Forty a year of these feet join a hollow aluminium gantry post to the deck of a laboratory robot. The post is 80 mm wide and 335 mm long at its bottom, with 4 mm walls; measured from its front face and its middle plane, the deck has M8 threads at 15 and 320 mm, 51 mm to either side, and a 44 mm cable hole at 50 mm in the middle, whose cables go on up inside the post. The worst load is the moving bridge striking its stops: take 2600 N fore and aft, 500 mm above the deck, on this one post, besides 400 N of weight.

The post is aluminium, so a 6061-T6 plate can be welded to it. It is laser cut with all its holes and anodised after welding.

The crash gives 2600 N × 0.5 m = 1300 N m. Over bolts 305 mm apart that is 4.3 kN on a pair, or 2.1 kN each. Each bolt is 11 mm out from the post's wall. On a strip 30 mm wide and 12 mm thick, that lever makes only about 33 MPa, low even for metal softened by the weld. I keep the 12 mm mainly so that the plate stays flatter when the weld pulls on it.

The outline is 124 × 351 mm: 8 mm beyond the post at front and rear for the weld, and 22 mm at the sides for the bolts. An M8 cap head clears the wall by 4.5 mm, enough for a small fillet.

Four 9 mm holes and the 44 mm cable opening match the deck.

CAD program (OpenSCAD, mm):

```openscad
// Front post foot. The post's front face is at y = -435 and its middle plane at x = 0; z = 0 lies on the deck.

$fn = 96;

POST_PLATE = 12;
POST_BOLT_X = 51;
FRONT_POST_Y = -435;
FRONT_POST_BOTTOM = 335;
FRONT_HOLE_Y = -385;
FRONT_POST_BOLTS = [-420, -115];
CLEARANCE = 9; // M8
eps = 0.01;

// Hole that goes up from its mouth at the origin.
module hole(d, depth) {
    translate([0, 0, -eps])
        cylinder(d = d, h = depth + 2 * eps);
}

module rounded(width, height, radius) {
    offset(r = radius)
        square([width - 2 * radius, height - 2 * radius], center = true);
}

difference() {
    translate([0, FRONT_POST_Y + FRONT_POST_BOTTOM / 2, 0])
        linear_extrude(POST_PLATE)
            rounded(2 * POST_BOLT_X + 22, FRONT_POST_BOTTOM + 16, 4);

    for (x = [-POST_BOLT_X, POST_BOLT_X], y = FRONT_POST_BOLTS)
        translate([x, y, 0])
            hole(CLEARANCE, POST_PLATE);

    translate([0, FRONT_HOLE_Y, 0])
        hole(44, POST_PLATE);
}
```
